- Hangs a small air gripper under a vertical lift cylinder; the gripper handles ring cores.
- Datum: the cylinder's axis, with "front" toward the core.
- Cylinder end plate: 41 × 16 mm, facing down, two M3 threads at ±16 mm across.
- Gripper: lies flat with its back up, body 23 mm wide, from 6.5 mm behind the axis to 31.5 mm in front. Two M3 threads in its back, ±8 mm across and 17.5 mm in front.
- Air fittings stand out of one side of the gripper; their tops lie 4 mm below its back.
- A fixed wall stands 8.5 mm behind the axis. The assembly slides past it by 20 mm.
- Worst load: 94 N upward at the core, 87.5 mm in front, if the fingers come down on an obstacle.
- 120 a year, clean and dry.

Both units have flat faces, one above the other, so a flat plate between them is enough: 42 × 32 mm, 6 mm thick, with corners of 3 mm. It is laser cut from 6061, and its holes are made in a jig.

The two pairs of screws go in from opposite sides. The gripper's heads lie on top, 6 mm or more in front of the cylinder. The cylinder's heads lie underneath, beside the gripper's body with 1.7 mm between. Their 3 mm height stays 1 mm above the air fittings.

The jam load is the hardest test of the thickness. The gripper then pries on the plate's front edge and on its own screws 7 mm behind it. Across those holes the plate bears 6.6 N m on a section modulus of 211 mm³, or 31 MPa, far below the alloy's yield.

The rear edge ends 7.5 mm behind the axis, so it passes the wall with 1 mm of air.

CAD program (build123d, mm):

```python
"""Gripper adapter. The origin is the middle of the core in the fingers, with +y to the rear and +z up: the cylinder's axis stands at y = 87.5, and the plate's underside at z = 15."""

from dataclasses import dataclass, replace
from functools import cache
from build123d import *

X, Y, Z = Vector(1, 0, 0), Vector(0, 1, 0), Vector(0, 0, 1)
CUT = Mode.SUBTRACT
SIDES = (-1, 1)
CLEARANCE = {2.5: 2.9, 3: 3.4, 4: 4.5, 5: 5.5, 6: 6.6, 8: 9}
COUNTERBORE = {3: 6.5, 4: 8, 5: 9.5}
SINK = 2.24  # ISO 10642: head over thread diameter


def frame(origin, z=Z, x=None, y=None):
    """A place, from its origin, its z axis and, if it matters, its x or y axis."""
    return Plane(origin, x_dir=x or (y.cross(z) if y else None), z_dir=z).location


def about(centre, width):
    return centre - width / 2, centre + width / 2


def turned_by(place, way):
    return (Location(place.position).inverse() * place * Pos(way)).position


@dataclass(frozen=True)
class Screws:
    """Like screws of one joint. Their heads bear at seats and face way; grip is what they clamp, sunk their counterbore."""

    d: float
    length: float
    grip: float
    way: Vector
    seats: list
    sunk: float = 0
    kind: str = "Screw"

    @property
    def name(self):
        return f"{self.kind} M{self.d:g}x{self.length:g}"

    @property
    def places(self):
        return [frame(seat, self.way) for seat in self.seats]

    def at(self, station, seen_from=Location()):
        """The same screws, moved from their own station into the coordinates of another."""
        move = seen_from.inverse() * station
        return replace(self, way=turned_by(move, self.way), seats=[(move * Pos(seat)).position for seat in self.seats])


CYL_W = 42
CYL_T = 17
CYL_TOOL_X = 16


def tool_screws(length, grip, sunk=0):
    """Screws that hold a tool on a cylinder's end plate."""
    return Screws(3, length, grip, Z, [(s * CYL_TOOL_X, 0, grip) for s in SIDES], sunk)


GRIP_BODY = (23, 16, 38)
GRIP_HOLE_X = 8
GRIP_HOLE_Z = -20
FINGER_L = 53
FINGER_PAST = 3


def gripper_screws(name, length, grip):
    """The unit named "Gripper", used here, is held by its back; any other is held by its side."""
    if name == "Gripper":
        return Screws(3, length, grip, Y, [(s * GRIP_HOLE_X, GRIP_BODY[1] / 2 + grip, GRIP_HOLE_Z) for s in SIDES])
    return Screws(3, length, grip, X, [(GRIP_BODY[0] / 2 + grip, 0, GRIP_HOLE_Z + s * GRIP_HOLE_X) for s in SIDES])


GRIPPER_Z, ADAPTER_T, LIFT_BACK = 7, 6, 96
LIFT_GRIPPER = frame((0, FINGER_L - FINGER_PAST, GRIPPER_Z), -Y, y=Z)
ADAPTER_Z = GRIPPER_Z + GRIP_BODY[1] / 2
LIFT_CYLINDER = frame((0, LIFT_BACK - CYL_T / 2, ADAPTER_Z + ADAPTER_T), -Z, y=Y)
ADAPTER_SCREWS, LIFT_GRIPPER_SCREWS = tool_screws(12, ADAPTER_T), gripper_screws("Gripper", 10, ADAPTER_T)


def at_z(z):
    return Plane.XY.offset(z)


def outline(plane, corners):
    """A sketch through corners (u, v), or (u, v, radius) where one is rounded."""
    with BuildSketch(plane) as sketch:
        Polygon(*[corner[:2] for corner in corners], align=None)
        for u, v, *radius in corners:
            if radius:
                fillet(sketch.vertices().sort_by_distance((u, v, 0))[0], radius[0])
    return sketch.sketch


def rectangle(u, v, radius=None):
    return [(a, b, radius) if radius else (a, b) for a, b in ((u[0], v[0]), (u[1], v[0]), (u[1], v[1]), (u[0], v[1]))]


def half_section(corners):
    """The sketch of a round piece, as (radius, z), to be revolved about z."""
    return outline(Plane.XZ, corners)


@cache
def cutter(*corners):
    with BuildPart() as tool:
        revolve(half_section(corners))
    return tool.part


def sink(places, *corners):
    with Locations(*places):
        add(cutter(*corners), mode=CUT)


def clear(*joints):
    """Clearance holes through what the screws clamp, with counterbore or countersink."""
    for s in joints:
        r = CLEARANCE[s.d] / 2
        if s.kind == "Flat screw":
            mouth = [(r, r - SINK * s.d / 2), (SINK * s.d / 2, 0), (0, 0)]
        elif s.sunk:
            mouth = [(r, 0), (COUNTERBORE[s.d] / 2, 0), (COUNTERBORE[s.d] / 2, s.sunk), (0, s.sunk)]
        else:
            mouth = [(r, 0), (0, 0)]
        sink(s.places, (0, -s.grip), (r, -s.grip), *mouth)


@cache
def make_gripper_adapter():
    with BuildPart() as adapter:
        extrude(outline(at_z(ADAPTER_Z), rectangle(about(0, CYL_W), (LIFT_BACK - 33, LIFT_BACK - 1), 3)), ADAPTER_T, dir=Z)
        clear(ADAPTER_SCREWS.at(LIFT_CYLINDER), LIFT_GRIPPER_SCREWS.at(LIFT_GRIPPER))
    return adapter.part


result = make_gripper_adapter()
```
